This part closes the lower end of a toy robot's hollow waist and is the face on which the upper body turns. Datum: its underside, on the vertical axis, heights upward.

The waist shell has a recess of 18.7 mm radius up to a ledge at 2.7 mm, then a bore of 17.2 mm radius. Its underside starts 1.2 mm up at the recess and slopes up and outward, rising 1.9 mm in 6.1.

Below is a flat base with a socket 10.3 mm across and 1 mm deep. A magnet there pulls with 2.3 N on a loose 6 mm ball, which your part houses on the axis and which must be free to roll. The ball's cap has a plug 6.56 mm across and 1 mm long, and a flange 8.8 mm across. The base supports your face out to 13.5 mm at least.

Laid level, the body puts up to 29 N mm on this joint. A child may press down with 110 N. The ball must never escape. Height inside is free to 15 mm. We need 100,000 a year.

Tipping settles the seat. A flat 30 mm across uses the whole 13.5 mm lever and holds 2.3 × 13.5 = 31 N mm, against 29 needed. A flat 20 mm across would hold 23 at most. Outside the flat, the underside slopes up to follow the shell.

The part is an ABS moulding with a 1.6 mm plate, made in a straight pull. A stub 10 mm across and 0.9 mm high centres the joint and stays 0.1 mm off the socket's floor. The ball's chamber, 6.5 mm wide, starts right behind the stub, so only 1 mm of plastic lies under it. With the cap on, it is 7.5 mm deep, which leaves the ball room to roll.

Six ribs run from the chamber out to the lip and stiffen the plate against the 110 N. The lip rises 2 mm past the ledge and centres the part in the bore with 0.12 mm of play. The weld bead runs outside it in a full ring.

The part in FreeCAD (millimetres):

```python
"""Waist foot. The lower lid: one flat seat, with the hip's stub and magnet."""

import math
import FreeCAD as App
import Part
from FreeCAD import Vector

WALL = 1.6
SKIN = 1.0  # wall over a ball magnet, at the thinnest point of its rounded seat
RIB, RIB_ROOT = 1.0, 1.15
ROOT_R = 0.4
DRAFT = 1  # degrees
FINE_DRAFT = 0.6  # on ribs
PLAY = 0.12  # a side, in step joints and round plugs
LIP_H = 2.0  # centres a round lid in its bore, inside the weld
BEAD_W, BEAD_TIP, BEAD_H = 0.5, 0.1, 0.25  # energy director: welding melts it flat, and the seam closes by its height
LEAD_IN = 0.3
BALL_D = 6  # loose: it rolls over to suit its neighbour, even while the ball at the waist's upper end draws it against the cap
CHAMBER_D, CHAMBER_H, SEAT_R = BALL_D + 0.5, BALL_D + 1.5, 2.8
PLUG_H = 1.0
CASING_H = SKIN + CHAMBER_H + PLUG_H  # from the outside of the skin to the mouth that the cap closes
CASING_TAPER = 2 * (CHAMBER_H + PLUG_H) * math.tan(math.radians(DRAFT))
MOUTH_D = CHAMBER_D + CASING_TAPER
CASING_D = MOUTH_D + 2 * RIB
CASING_ROOT_D = CASING_D + CASING_TAPER
GUSSETS, GUSSET_END_H = 6, 1.6  # they carry a push from a casing out to the wall
STUB_D, STUB_H = 10, 0.9
STUB = -STUB_H  # how far behind its joining face the skin over a magnet begins
DIMPLE_D, DIMPLE_H = 2.4, 0.5  # the stump of a pin gate lies sunk in it
DIMPLE_AT = Vector(3.4, 0, STUB)  # in the thick rim of a stub
SEAT_D = 30
SKIRT_CORNER, SKIRT_MID, SKIRT_EDGE_R = (21.1, 1.9), (16.9, 10.7), 3
THROAT = (10.8, 19.5)
FOOT_SEAM = (18.7, 2.7)
WAIST_LEDGE = 1.5
UP = Vector(0, 0, 1)


def tan(degrees):
    return math.tan(math.radians(degrees))


def at(r, z):
    """A point of a round profile."""
    return Vector(r, 0, z)


def revolved(edges):
    """The solid that a closed profile sweeps round the Z axis."""
    return Part.Face(Part.Wire(edges)).revolve(Vector(0, 0, 0), UP, 360)


def circles(shape, z):
    """The round edges at height z."""
    return [e for e in shape.Edges if isinstance(e.Curve, Part.Circle) and abs(e.Curve.Center.z - z) < 1e-4]


def skirt_edge(edge_r):
    """The rounded lower edge of the skirt, from the sloping underside out to edge_r."""
    seat, corner = at(SEAT_D / 2, 0), at(*SKIRT_CORNER)
    skirt = Part.Arc(corner, at(*SKIRT_MID), at(*THROAT)).toShape().Curve
    along = (corner - seat).normalize()
    inward = Vector(-along.z, 0, along.x)
    # the centre lies SKIRT_EDGE_R inside both the underside and the skirt
    base = seat + inward * SKIRT_EDGE_R
    offset = base - skirt.Center
    b = offset.dot(along)
    t = -b + math.sqrt(b ** 2 - offset.dot(offset) + (skirt.Radius - SKIRT_EDGE_R) ** 2)
    centre = base + along * t
    start = centre - inward * SKIRT_EDGE_R
    end = at(edge_r, centre.z - math.sqrt(SKIRT_EDGE_R ** 2 - (edge_r - centre.x) ** 2))
    middle = centre + ((start - centre) + (end - centre)).normalize() * SKIRT_EDGE_R
    return start, middle, end


def stub(height=STUB_H):
    """The pilot that keeps a joint on its axis, with a lead-in."""
    pilot = Part.makeCylinder(STUB_D / 2, height, Vector(0, 0, -height))
    return pilot.makeChamfer(LEAD_IN, circles(pilot, -height))


def dimple():
    """The hollow round a pin gate."""
    return Part.makeCone(DIMPLE_D / 2, (DIMPLE_D - DIMPLE_H) / 2, DIMPLE_H, DIMPLE_AT)


def casing(level):
    """The tube round a ball magnet, behind a stub."""
    return Part.makeCone(CASING_ROOT_D / 2, CASING_D / 2, CHAMBER_H + PLUG_H, Vector(0, 0, level + SKIN))


def chamber(level):
    """The room in that tube; its rounded seat arches the skin."""
    room = Part.makeCone(CHAMBER_D / 2, MOUTH_D / 2, CHAMBER_H + PLUG_H, Vector(0, 0, level + SKIN))
    return room.makeFillet(SEAT_R, circles(room, level + SKIN))


def gussets(top, reach):
    """A star of ribs, highest at the casing."""
    root = RIB_ROOT / 2
    tip = root - (top - WALL) * tan(FINE_DRAFT)
    y = MOUTH_D / 2
    rib = Part.Face(Part.makePolygon([
        Vector(-root, y, WALL), Vector(root, y, WALL), Vector(tip, y, top), Vector(-tip, y, top), Vector(-root, y, WALL),
    ])).extrude(Vector(0, reach, 0))
    envelope = revolved(Part.makePolygon([
        at(0, 0), at(reach, 0), at(reach, WALL + GUSSET_END_H), at(CASING_D / 2, top), at(0, top), at(0, 0),
    ]).Edges)
    rib = rib.common(envelope).Solids[0]
    return [rib.rotated(Vector(0, 0, 0), UP, i * 360 / GUSSETS) for i in range(GUSSETS)]


def lid_plate(edge_r, seam_z, bore_r, lip_r):
    """The end of the round block, as a lid: its bead meets the land outside the bore, and its lip enters the bore."""
    start, middle, end = skirt_edge(edge_r)
    bead_r = bore_r + RIB / 2 + PLAY
    lip_top, inner_r = seam_z + LIP_H, lip_r - RIB
    outside = Part.makePolygon([
        end,
        at(edge_r, seam_z),
        at(bead_r + BEAD_W / 2, seam_z),
        at(bead_r + BEAD_TIP / 2, seam_z + BEAD_H),
        at(bead_r - BEAD_TIP / 2, seam_z + BEAD_H),
        at(bead_r - BEAD_W / 2, seam_z),
        at(lip_r, seam_z),
        at(lip_r, lip_top - LEAD_IN),
        at(lip_r - LEAD_IN, lip_top),
        at(inner_r, lip_top),
        at(inner_r, WALL + ROOT_R),
    ])
    bend = ROOT_R * (1 - math.sqrt(0.5))
    root = Part.Arc(at(inner_r, WALL + ROOT_R), at(inner_r - bend, WALL + bend), at(inner_r - ROOT_R, WALL)).toShape()
    floor = Part.makePolygon([at(inner_r - ROOT_R, WALL), at(0, WALL), at(0, 0), at(SEAT_D / 2, 0), start])
    edge = Part.Arc(start, middle, end).toShape()
    return revolved(outside.Edges + [root] + floor.Edges + [edge])


level = STUB

r, z = FOOT_SEAM
bore_r = r - WAIST_LEDGE
lip_r = bore_r - LIP_H * tan(DRAFT) - PLAY

# the plate and the casing with its rounded root
body = lid_plate(r - PLAY, z, bore_r, lip_r).fuse(casing(level)).removeSplitter()
body = body.Solids[0]
body = body.makeFillet(ROOT_R, [e for e in circles(body, WALL) if e.Curve.Radius < CASING_ROOT_D / 2])

body = body.multiFuse(gussets(level + CASING_H - ROOT_R, lip_r - RIB / 2) + [stub()]).removeSplitter()
result = body.cut(chamber(level)).cut(dimple())
Part.show(result)
```
